We need 3,000 a year of the cap that closes the front of a 16 mm air cylinder and guides its 8 mm rod. Take the shoulder where the 16 mm bore widens to an 18 mm seat as the datum: a circlip groove begins 1.3 mm outside it, a 1.6 mm air feed enters the bore 7.1 mm inside it, and the piston's 14 mm bumper must land 7.8 mm inside it. The cap carries a bronze bush 8 × 10 × 4 mm, a rod seal 8 × 11.5 × 3 mm with a further 1 mm wiping lip pointing out, and a 13 × 1.5 mm O-ring against the bore. It sees 1 MPa, blows of 1.2 kN from the bumper, and cardboard dust outside.

Everything here is round, so the cap is turned from 6061-T6 bar and anodised. A 17.8 × 1.2 mm flange ends 0.1 mm short of the circlip groove, so the circlip can enter.

The 15.95 mm spigot is 6.3 mm long, to line up the bush, and stops at the edge of the air feed. From there a 14.6 mm nose runs on to 7.8 mm, and air passes through the 0.7 mm gap around it.

The bush sits 0.2 mm below the nose, on its own shoulder, so the bumper strikes the cap and not the bush. The rod seal folds into a closed groove, 11.5 mm across and 3.2 mm wide. The O-ring's groove, 13.7 mm across, lies further in, over the bush. Placed over the seal's groove it would leave only 1.1 mm of wall; here it has 1.85 mm.

The model, in CadQuery:

```python
"""Front cap. It seats at z = 0 with its nose in the cylinder; inside lie the mouth, the seal-wiper's groove and the seat of the rod bush."""

import cadquery as cq

BORE = 16
STROKE = 50
EDGE_BREAK = 0.3
BODY_L = 87.5
CLIP_LAND = 1.5
CLIP_T = 1
CAP_FLANGE_D, CAP_FLANGE, CAP_END_PLAY = 17.8, 1.2, 0.2  # the play is 0.07 at the least, so the circlip always enters
CAP_PLAY, FRONT_SPIGOT_L, REAR_SPIGOT_L = 0.05, 6.3, 3.8  # the longer one lines up the rod bush
CAP_GROOVE_D = 13.7
CAP_GROOVE_W = 2
CAP_LAND = 0.8  # from the O-ring's groove to the spigot's end
NOSE_D = 14.6  # the air passes round the front cap's nose
ROD_HOLE_D = 8.3
ROD_SEAL_D = 11.5
ROD_GLAND_L = 3.2
ROD_MOUTH_D = 9.6
ROD_MOUTH_L = 0.8
ROD_BUSH_D, ROD_BUSH_L, ROD_BUSH_SINK = 10, 4, 0.2  # on a shoulder of its own, below the face that the bumper strikes
CAP_SEAT_DEPTH = CLIP_LAND + CLIP_T + CAP_END_PLAY + CAP_FLANGE
ROD_GLAND_AT = ROD_MOUTH_L - CAP_FLANGE  # the groove's outer wall, from the cap's seat
PISTON_RIM, PISTON_GROOVE_W, PISTON_LAND = 1, 2.7, 1
MAGNET_L = 2.5
MAGNET_END_PLAY = 0.2
BUMPER_T = 3
HALF_SEAT = MAGNET_L / 2 + MAGNET_END_PLAY / 2  # from the piston's middle to the land
HALF_FACE = HALF_SEAT + PISTON_LAND + PISTON_GROOVE_W + PISTON_RIM
REAR_CAP_X = BODY_L - CAP_SEAT_DEPTH - REAR_SPIGOT_L
PISTON_X = REAR_CAP_X - BUMPER_T - HALF_FACE
NOSE_X = PISTON_X - HALF_FACE - BUMPER_T - STROKE  # the front cap ends the stroke here
NOSE_L = NOSE_X - CAP_SEAT_DEPTH
ROD_BUSH_AT = NOSE_L - ROD_BUSH_SINK - ROD_BUSH_L


def half_section(*corners):
    """Half of a round piece's section, as (diameter, z) corners."""
    return cq.Workplane("XZ").polyline([(d / 2, z) for d, z in corners]).close()


def cap_rim(spigot):
    """The outside of both caps: the flange, which seats at z = 0, and a spigot of this length with the O-ring's groove."""
    d, near, far = BORE - CAP_PLAY, spigot - CAP_LAND - CAP_GROOVE_W, spigot - CAP_LAND
    return [(CAP_FLANGE_D, -CAP_FLANGE), (CAP_FLANGE_D, 0), (d, 0), (d, near), (CAP_GROOVE_D, near), (CAP_GROOVE_D, far), (d, far),
            (d, spigot - EDGE_BREAK), (d - 2 * EDGE_BREAK, spigot)]


gland_to = ROD_GLAND_AT + ROD_GLAND_L
cap = half_section(
    (ROD_MOUTH_D, -CAP_FLANGE), *cap_rim(FRONT_SPIGOT_L), (NOSE_D, FRONT_SPIGOT_L), (NOSE_D, NOSE_L),
    (ROD_BUSH_D + 2 * EDGE_BREAK, NOSE_L), (ROD_BUSH_D, NOSE_L - EDGE_BREAK),  # a lead-in for the rod bush
    (ROD_BUSH_D, ROD_BUSH_AT), (ROD_HOLE_D, ROD_BUSH_AT), (ROD_HOLE_D, gland_to),
    (ROD_SEAL_D, gland_to), (ROD_SEAL_D, ROD_GLAND_AT), (ROD_MOUTH_D, ROD_GLAND_AT),
).revolve(360, (0, 0, 0), (0, 1, 0))

result = cap
```
